In a toy robot's wheel drive, this gear must pass the motor's stall torque of 75 mN m to its shaft, yet slip unharmed when a child twists the wheel with 0.34 N m. It sits loose on a 4 mm steel shaft. Next to it a nylon disc, 13.4 mm across and 2.2 mm thick, turns with the shaft; take the disc's far face as datum. The disc's near face has eight notches, 28.5 degrees wide and 0.6 mm deep, from 4.6 mm radius to the rim, with sides that slope over 6.5 degrees of turn. A coil spring, 6.6 mm outside, presses the gear toward the disc with 13 N, its end at 6.9 mm. The gear is driven by a nylon pinion of 10 teeth, module 0.6, shifted outward by 0.35 module, 7.56 mm across its tips and 4.56 mm across its roots, reaching from 0 to 6 mm, with its axis 13.2 mm away. Greased; 40,000 a year.

A centre distance of 13.2 mm at module 0.6 leaves 34 teeth for this gear. They are shifted inward by 0.35 module to match the pinion, and made long, with an addendum of 1.3, so that they stay in mesh when bearing play opens the centres.

Gear and clutch half are one acetal moulding. The disc nests in a pocket 14.4 mm across, so the teeth sit beside it instead of adding to the length. Eight dogs, 0.6 mm high and 28 degrees wide, fill the notches with half a degree of play. Their ramps rise at about 42 degrees at the middle of their contact. With 13 to 15 N on them and greased, they let go near 0.1 N m, between stall and the child's twist.

The teeth are 4 mm wide, and after the 0.6 mm lift they are still fully on the pinion. A 7 mm hub carries the spring and lengthens the 4.1 mm bore to 4.7 mm, which steadies the gear on its shaft.

CAD program (build123d, mm):

```python
"""Output gear. Its axis is z and its hub points to +z; the disc's far face, the brief's datum, is at z = 0.3."""

from math import acos, cos, degrees, pi, radians, sin, tan
from build123d import *

DRAFT = 1
RIB_DRAFT = 0.5
SPUR_MODULE = 0.6
PRESSURE_ANGLE = 20
BACKLASH = 0.06
DEDENDUM = 1.55
OUTPUT_TEETH = 34
PINION_SHIFT = 0.35
OUTPUT_ADDENDUM = 1.3
GEAR_NOSE = 0.3
OUTPUT_WIDTH, OUTPUT_RIM, OUTPUT_HUB, OUTPUT_LENGTH = 4, 14.4, 7, 7.2
SHAFT_D = 4
DOGS = 8
DOG_HEIGHT = 0.6
DOG_ANGLE = 28
DOG_RAMP = 6.5
DOG_RADII = (4.9, 7.5)
DISC_THICK = 2.2
CLUTCH_PLAY = 0.1


def boss(places, d, root, tip, draft=RIB_DRAFT, mode=Mode.ADD):
    """Drafted bosses or cored holes, of diameter d at the height root."""
    radii = [d / 2, d / 2 - abs(tip - root) * tan(radians(draft))][:: 1 if tip > root else -1]
    with Locations(*[(x, y, (root + tip) / 2) for x, y in places]):
        if draft:
            Cone(*radii, abs(tip - root), mode=mode)
        else:
            Cylinder(d / 2, abs(tip - root), mode=mode)


def lead_in(places, d, at, way, size=0.3):
    """A 45 degree mouth on holes of diameter d that run from the height at, upward (way = 1) or downward (-1)."""
    with Locations(*[(x, y, at + way * size) for x, y in places]):
        Cone(*[d / 2 + size, d / 2 - size][::way], 2 * size, mode=Mode.SUBTRACT)


def polar(radius, angle):
    return radius * cos(radians(angle)), radius * sin(radians(angle))


def gear_outline(module, teeth, height, shift=0, addendum=1, backlash=BACKLASH):
    """Involute teeth with fully rounded roots, the first one on +x."""
    pitch, alpha = module * teeth / 2, radians(PRESSURE_ANGLE)
    base, tip, root = pitch * cos(alpha), pitch + module * (addendum + shift), pitch - module * (DEDENDUM - shift)
    involute = lambda a: tan(a) - a
    half = lambda r: (module * (pi / 2 + 2 * shift * tan(alpha)) - backlash) / (2 * pitch) + involute(alpha) - involute(acos(min(base / r, 1)))
    gap = pi / teeth - half(base)
    foot, middle = root / (cos(gap) - sin(gap)), base + 0.4 * (tip - base)
    with BuildSketch(Plane.XY.offset(height)) as outline:
        with BuildLine():
            for k in range(teeth):
                at = lambda r, a: polar(r, degrees(a) + 360 * k / teeth)
                Line(*[at(r, -half(r)) for r in (foot, base)])
                ThreePointArc(*[at(r, -half(r)) for r in (base, middle, tip)])
                ThreePointArc(at(tip, -half(tip)), at(tip, 0), at(tip, half(tip)))
                ThreePointArc(*[at(r, half(r)) for r in (tip, middle, base)])
                Line(*[at(r, half(r)) for r in (base, foot)])
                ThreePointArc(at(foot, half(foot)), at(root, pi / teeth), at(foot, 2 * pi / teeth - half(foot)))
        make_face()
    return outline.sketch


def clutch_dog(height, radii, angle):
    """A dog, or its notch, that reaches down from that height; its ramps are radial at every level, so that they bear on their whole face."""
    with BuildPart(mode=Mode.PRIVATE) as dog:
        for z, half in ((height, angle / 2), (height - DOG_HEIGHT, angle / 2 - DOG_RAMP)):
            with BuildSketch(Plane.XY.offset(z)):
                Polygon(polar(radii[0], -half), polar(radii[1], -half), polar(radii[1], half), polar(radii[0], half), align=None)
        loft()
    return dog.part


web = GEAR_NOSE + DISC_THICK
with BuildPart() as gear:
    extrude(gear_outline(SPUR_MODULE, OUTPUT_TEETH, GEAR_NOSE, -PINION_SHIFT, OUTPUT_ADDENDUM), amount=OUTPUT_WIDTH)
    boss([(0, 0)], OUTPUT_RIM, GEAR_NOSE, web, 3, Mode.SUBTRACT)
    boss([(0, 0)], OUTPUT_HUB, GEAR_NOSE + OUTPUT_WIDTH, OUTPUT_LENGTH, DRAFT)
    dog = clutch_dog(web, DOG_RADII, DOG_ANGLE)
    with PolarLocations(0, DOGS):
        add(dog)
    Hole((SHAFT_D + CLUTCH_PLAY) / 2)
    lead_in([(0, 0)], SHAFT_D + CLUTCH_PLAY, web, 1)

result = gear.part
```
